Houses one air valve on a shared manifold. Datum: manifold top, z = 0; y from its front edge.

- Seven stand in a row at 27 mm pitch; a cover lies at y = 48.
- Manifold: 3.2 mm supply hole at y = 26, vents at y = 12 and 40; M3 threads at x = -9, y = 11 and x = 9, y = 41. A 17.5 mm O-ring surrounds the supply.
- Valve sleeve: 12 mm outside, 39 mm long, along y, pushed in from the cover's side. Ports every 7 mm from its middle, with four O-rings between them, 12.4 mm across. It must come out for cleaning.
- Voice coil: 22 mm across, M10 x 0.75 nose, at the front.
- Two M5 fittings on top for the cylinder's tubes.
- Two press-in check valves, 2.5 x 5 mm, bleed the tubes into the supply when it is vented.
- 0.6 MPa. Fourteen a year.

The sleeve's O-rings have to slide past four port mouths, and sharp edges would cut them. At each of these the bore is widened to 12.6 mm with sloping sides, so a 12.4 mm ring passes without touching.

Many small holes cross in this block. Brass C360 cuts them cleanly, and on a fixed manifold the arm needn't move its weight. It is milled from four sides.

A width of 24 mm leaves 3 mm between neighbours. The body ends at y = 45.5, and the 2.5 mm to the cover holds the head of the screw that keeps the sleeve against its shoulder. That gap also lets one end of the valve breathe; a 2 mm hole serves the other.

The check valves sit under the cylinder ports, 7 mm either side of the supply, so the one O-ring seals all three.

The model, in build123d:

```python
"""Valve body."""

from math import acos, atan2, cos, degrees, dist, radians, sin
from build123d import *

CLEAR = {1.6: 1.8, 2: 2.2, 3: 3.4, 4: 4.5, 5: 5.5, 8: 9}  # clearance holes
PRESS = 0.02
PORT = 5
VALVE_SIZE = (24, 48, 27)
VALVE_MIDDLE = 26
SPOOL = 8
SPOOL_LEVEL = 13
VALVE_SLEEVE = 12
VALVE_SLEEVE_HALF = 19.5
VALVE_WAY, VALVE_WORK, VALVE_VENT = 3.2, 7, 14  # port size; work ports and vents from the middle
VALVE_SCREWS, SLEEVE_KEEPER = ((-9, 11), (9, 41)), (0, SPOOL_LEVEL + 8.5)
PORT_RECESS, RECESS_WIDTH, RECESS_RAMP = 12.6, 3.4, 0.6  # in the bore: the O-rings, 12.4 across, pass the ports without touching their edges
BLEED_CHECK, BLEED_CHECK_LENGTH, BLEED_WAY = 2.5, 5, 1.5
COIL_NOSE = 10
CUT = Mode.SUBTRACT
WAYS = {s + a: Vector(*(float(s + "1") * (a == b) for b in "XYZ")) for s in "+-" for a in "XYZ"}
SKETCH_PLANES = {"X": Plane.YZ, "Y": Plane.XZ, "Z": Plane.XY}


def point(axis, at, level):
    """The point that lies at (u, v) across an axis, and at a level along it."""
    u, v = at
    return Vector({"X": (level, u, v), "Y": (u, level, v), "Z": (u, v, level)}[axis])


def facing(way, at, level, ahead=None):
    """A place whose z looks that way, and whose x looks ahead."""
    return Plane(point(way[1], at, level), x_dir=WAYS[ahead or ("+Y" if way[1] == "X" else "+X")], z_dir=WAYS[way]).location


def polar(radius, angle, about=(0, 0)):
    return about[0] + radius * cos(radians(angle)), about[1] + radius * sin(radians(angle))


def heading(a, b):
    return degrees(atan2(b[1] - a[1], b[0] - a[0]))


def tangents(circles):
    """For each circle (u, v, radius) of a closed band, the angles at which the band meets and leaves it."""
    leaves = [heading(a, b) - degrees(acos((a[2] - b[2]) / dist(a[:2], b[:2]))) for a, b in zip(circles, circles[1:] + circles[:1])]
    meets = leaves[-1:] + leaves[:-1]
    return [(a, a + (b - a) % 360 if c[2] >= 0 else a - (a - b) % 360) for a, b, c in zip(meets, leaves, circles)]


def lobe(*circles):
    """What a taut band encloses, anticlockwise round circles (u, v, radius); a negative radius is a hollow."""
    arcs = [[polar(r, t, (u, v)) for t in (a, (a + b) / 2, b)] for (u, v, r), (a, b) in zip(circles, tangents(circles))]
    with BuildSketch() as sketch:
        with BuildLine():
            for arc, following in zip(arcs, arcs[1:] + arcs[:1]):
                if dist(arc[0], arc[2]) > 1e-4:
                    ThreePointArc(*arc)
                if dist(arc[2], following[0]) > 1e-4:
                    Line(arc[2], following[0])
        make_face()
    return sketch.sketch


def outline(*corners):
    """A polygon through corners (u, v), or (u, v, radius) where they are rounded."""
    if sum(a[0] * b[1] - a[1] * b[0] for a, b in zip(corners, corners[1:] + corners[:1])) < 0:
        corners = corners[::-1]
    circles = []
    for before, corner, after in zip(corners[-1:] + corners[:-1], corners, corners[1:] + corners[:1]):
        turn = (heading(corner, after) - heading(before, corner) + 180) % 360 - 180
        radius = (corner[2] if len(corner) > 2 else 0) * (1 if turn > 0 else -1)
        circles.append((*polar(radius / cos(radians(turn / 2)), heading(before, corner) + turn / 2 + 90, corner), radius))
    return lobe(*circles)


def oblong(u0, u1, v0, v1, radius=0):
    return outline((u0, v0, radius), (u1, v0, radius), (u1, v1, radius), (u0, v1, radius))


def pad(axis, start, end, *sketches, mode=Mode.ADD):
    """Extrudes sketches that lie across an axis from one level to another."""
    for sketch in sketches:
        extrude(Pos(point(axis, (0, 0), start)) * (SKETCH_PLANES[axis] * sketch), amount=end - start, dir=WAYS["+" + axis], mode=mode)


def turned(profile, axis="Z", spots=((0, 0),), mode=Mode.ADD):
    """Revolves a closed profile of (diameter, level) about an axis through each spot."""
    with Locations(*[facing("+" + axis, spot, 0) for spot in spots]):
        add(Solid.revolve(Face(Wire.make_polygon([(d / 2, 0, level) for d, level in profile])), 360, Axis.Z), mode=mode)


def hole(axis, spots, diameter, mouth, floor, sink=0, frame=Location()):
    """Holes from a mouth to a floor; sink is the diameter of a 90 degree lead-in or countersink."""
    lead = [(sink, mouth), (diameter, mouth + (sink - diameter) / 2 * (1 if floor > mouth else -1))] if sink else [(diameter, mouth)]
    with Locations(frame):
        turned([(0, mouth), *lead, (diameter, floor), (0, floor)], axis, spots, CUT)


WORK_PORTS = [(0, VALVE_MIDDLE + s * VALVE_WORK) for s in (-1, 1)]
VENTS = [(0, VALVE_MIDDLE + s * VALVE_VENT) for s in (-1, 1)]
VALVE_END = VALVE_MIDDLE + VALVE_SLEEVE_HALF
RECESSES = [VALVE_MIDDLE + z for z in (VALVE_VENT, VALVE_WORK, 0, -VALVE_WORK)]


def valve_body_blank():
    """Both ends of the spool breathe: one by a vent, the other by a gap to the rear cover.

    Under each work port sits a throttled check valve. The supply holds it shut; when the manifold is vented, it bleeds its chamber."""
    width, _, high = VALVE_SIZE
    shoulder = VALVE_MIDDLE - VALVE_SLEEVE_HALF
    with BuildPart() as part:
        pad("Z", 0, high, oblong(-width / 2, width / 2, 0, VALVE_END, 1))
        hole("Z", [(0, shoulder - 1)], 2, high, SPOOL_LEVEL)
        hole("Y", [(0, SPOOL_LEVEL)], VALVE_SLEEVE, VALVE_END, shoulder, VALVE_SLEEVE + 1)
        hole("Y", [SLEEVE_KEEPER], 3, VALVE_END, VALVE_END - 8.5)
        hole("Y", [(0, SPOOL_LEVEL)], COIL_NOSE, 0, shoulder)
        hole("Z", WORK_PORTS, VALVE_WAY, high, SPOOL_LEVEL)
        hole("Z", WORK_PORTS, PORT, high, high - 5.5)
        hole("Z", [(0, VALVE_MIDDLE), *VENTS], VALVE_WAY, 0, SPOOL_LEVEL)
        hole("Z", WORK_PORTS, BLEED_CHECK - PRESS, 0, BLEED_CHECK_LENGTH + 1, BLEED_CHECK + 0.6)
        hole("Z", WORK_PORTS, BLEED_WAY, 0, SPOOL_LEVEL - SPOOL / 2)
        hole("Z", VALVE_SCREWS, CLEAR[3], high, 0)
    return part.part


blank, half = valve_body_blank(), RECESS_WIDTH / 2
side = [(0, half + RECESS_RAMP), (VALVE_SLEEVE, half + RECESS_RAMP), (PORT_RECESS, half)]
with BuildPart() as part:
    add(blank)
    for y in RECESSES:
        turned([(d, y + z) for d, z in side] + [(d, y - z) for d, z in side[::-1]], "Y", [(0, SPOOL_LEVEL)], CUT)

result = part.part
```
